The small servo motor that turns a robot's tool flange through 40:1 gearing holds its speed more steadily if its shaft carries at least 7 kg mm² of extra inertia, which this part supplies. It goes on the motor's 8 mm shaft, which has a flat 0.5 mm deep, in the 10 mm between the motor's mounting plate and the belt pulley's hub, with room for 60 mm diameter; the shaft reaches about 4,400 rpm and 0.955 N m at peak, inside a closed, dry housing, and 3,000 are needed a year.

Inertia grows with the fourth power of diameter, so a plain disc is enough. In steel, 34 mm across and 8 mm thick, it weighs 54 g and has ½ × 0.054 × (17² + 4²) = 8.2 kg mm², above the 7 asked. Aluminium would need about 44 mm for the same effect.

The 8 mm thickness leaves 1 mm to the plate and 1 mm to the pulley. Turning face, rim and bore from bar keeps the disc concentric with its shaft, which matters at this speed. The bore is 8.02 mm, so the disc slides on by hand.

A radial M4 thread at mid-thickness takes a set screw that bears on the shaft's flat. Even if the motor's whole peak torque went into the disc, the screw would see about 0.955 / 0.0035 = 270 N.

The model, in FreeCAD:

```python
"""Flywheel. Adds inertia to the motor that turns the tool flange.

z runs along the motor's shaft: the mounting plate ends at z = 63, and the pulley's hub starts at z = 73.
"""

import FreeCAD as App
import Part
from FreeCAD import Vector

LEAD_IN = 0.5
START, END = 64, 72
OUTSIDE, INSIDE = 34 / 2, 8.02 / 2
FLYWHEEL_SCREW = 68

# (radius, z) of the half section, with a chamfer on each corner
points = [
    (OUTSIDE - LEAD_IN, START),
    (OUTSIDE, START + LEAD_IN),
    (OUTSIDE, END - LEAD_IN),
    (OUTSIDE - LEAD_IN, END),
    (INSIDE + LEAD_IN, END),
    (INSIDE, END - LEAD_IN),
    (INSIDE, START + LEAD_IN),
    (INSIDE + LEAD_IN, START),
]
half_section = Part.Face(Part.makePolygon([Vector(r, 0, z) for r, z in points + points[:1]]))
wheel = half_section.revolve(Vector(0, 0, 0), Vector(0, 0, 1), 360)

# screw hole, from the bore out through the rim
wheel = wheel.cut(Part.makeCylinder(4 / 2, 25, Vector(0, 0, FLYWHEEL_SCREW), Vector(1, 0, 0)))

result = wheel
Part.show(result)
```
